Three inductive switches look straight down from the transfer car's welded steel frame at steel targets near the floor. I need the piece that holds one switch. The target's top is 70 mm above the floor and the sensing gap is 8 mm. The switch has an M18 × 1 thread, 11 mm long, above a lock nut 24 mm across flats; from the nut's bearing face down to the sensing face is 54 mm. The target reaches 43 mm in from the upright frame face that carries the holder. The deck is 182 mm above the floor, and the cable leaves upward below it. Loads are only the switch's 70 g and travel shocks. The height must stay true after the frame has been welded and painted. Quantity: 120 a year.

Target, gap and switch length add up to 70 + 8 + 54 = 132 mm, so the holder's underside has to be at that height. A flat S235 tab welded to the frame by one edge does this with no bracket or screws.

The tab is 8 mm thick. That gives eight turns of the M18 × 1 thread and lets the switch's 11 mm thread come 3 mm through. The thread is in the tab itself, so one lock nut below is enough.

The tab is 50 mm wide and stands out 46 mm, with the hole in the middle. The switch is then 23 mm from the frame face, about half way along the target, and the nut's corners clear the face by 9 mm for a spanner. The blank is laser-cut, but the hole is drilled and tapped after welding, so heat can't pull the thread out of square.

The model, in FreeCAD:

```python
"""Switch tab. z = 0 is its underside, 132 mm above the floor; one of the 50 mm edges is welded to the frame."""

import FreeCAD as App
import Part
from FreeCAD import Vector

SENSOR_THREAD = 18  # M18 x 1 barrel sensors
SWITCH_TAB = (50, 46, 8)

size = SWITCH_TAB
d = SENSOR_THREAD

plate = Part.makeBox(*size, Vector(-size[0] / 2, -size[1] / 2, 0))
hole = Part.makeCylinder(d / 2, size[2] + 2, Vector(0, 0, -1))

result = plate.cut(hole)
Part.show(result)
```
